Design the coupling link of a parallelogram that moves a small robot's forearm. It joins two 3 mm pins, 55 mm apart. Datum: the line between the pins, starting at the crank's pin.

Each pin carries a flanged ball bearing, 8 mm outside and 3 mm wide, with a flange of 9.2 x 0.6 mm. The pins hold only the bearings' inner rings, so nothing else keeps the link in place sideways. It runs in a gap 4 mm wide between forearm and upper arm.

At one end of travel the corner of a motor case comes within 2.4 mm of the pin line, 13 to 14 mm along from the crank's pin, and the motor's ear comes within 6.2 mm of that pin's centre. The other side is free.

The link pushes and pulls with up to 178 N when the servo stalls. Indoor use, some dust. Yearly need: 2,000.

A bar of 4.5 mm laid centrally on the pin line would all but touch the motor case. I set it to the free side: it runs from 1 to 5.5 mm off the line, which leaves about 3.4 mm.

The offset costs some bending. At 178 N the bar sees 178 / 9 = 20 MPa of pull, plus 178 × 3.25 / 6.75 = 86 MPa of bending. That is 106 MPa, against about 276 MPa for 6061-T6 at yield. In compression a 2 mm bar of this length buckles sideways at about 675 N, so 2 mm sheet is enough and fits the 4 mm gap with its bearings.

It is laser-cut, and both eyes are reamed in one jig to 7.99 mm, a light press that doesn't pinch the small bearings. The eyes are 11 mm across, with 1.5 mm of wall, and pass the motor's ear by 0.7 mm. The seats' lead-ins are on opposite faces, because the bearings go in from opposite sides. Their flanges then hold the link both ways.

CAD program (FreeCAD, mm):

```python
"""Link. Its bearings go in from opposite sides, so that their flanges hold it both ways."""

import FreeCAD as App
import Part
from FreeCAD import Vector

SHEET = 2
PRESS, SEAT_LEAD = 0.01, 0.3  # more interference would pinch the small bearings: flanges and axles hold them captive
MF83 = (3, 4.6, 6.7, 8, 3, 9.2, 0.6)
MF83_SEAT = MF83[3] - PRESS
LINK = 55
LINK_EYE = 5.5
LINK_BAR = 4.5
LINK_NECK = 10
UP = Vector(0, 0, 1)
DOWN = Vector(0, 0, -1)


def seats(diameter, depth, *places):
    """Reamed holes with a lead-in chamfer, as a body to subtract."""
    tools = []
    for point, inward in places:
        tools.append(Part.makeCylinder(diameter / 2, depth, point, inward))
        tools.append(Part.makeCone(diameter / 2 + SEAT_LEAD, diameter / 2, SEAT_LEAD, point, inward))
    return tools[0].multiFuse(tools[1:])


inner = LINK_EYE - LINK_BAR
corners = [(0, LINK_EYE), (0, -LINK_BAR), (LINK_NECK, inner), (LINK - LINK_NECK, inner), (LINK, -LINK_BAR), (LINK, LINK_EYE)]
profile = Part.makePolygon([Vector(x, y, 0) for x, y in corners + corners[:1]])
bar = Part.Face(profile).extrude(Vector(0, 0, SHEET))
neck_edges = [
    e for e in bar.Edges
    if abs(e.CenterOfMass.y - inner) < 1e-6 and abs(e.CenterOfMass.z - SHEET / 2) < 1e-6
]
bar = bar.makeFillet(6, neck_edges)

eye = Part.makeCylinder(LINK_EYE, SHEET)
far_eye = eye.rotated(Vector(LINK / 2, 0, 0), UP, 180)
link = bar.multiFuse([eye, far_eye]).removeSplitter()
link = link.cut(seats(MF83_SEAT, SHEET, (Vector(0, 0, 0), UP), (Vector(LINK, 0, SHEET), DOWN)))

result = link.removeSplitter()
Part.show(result)
```
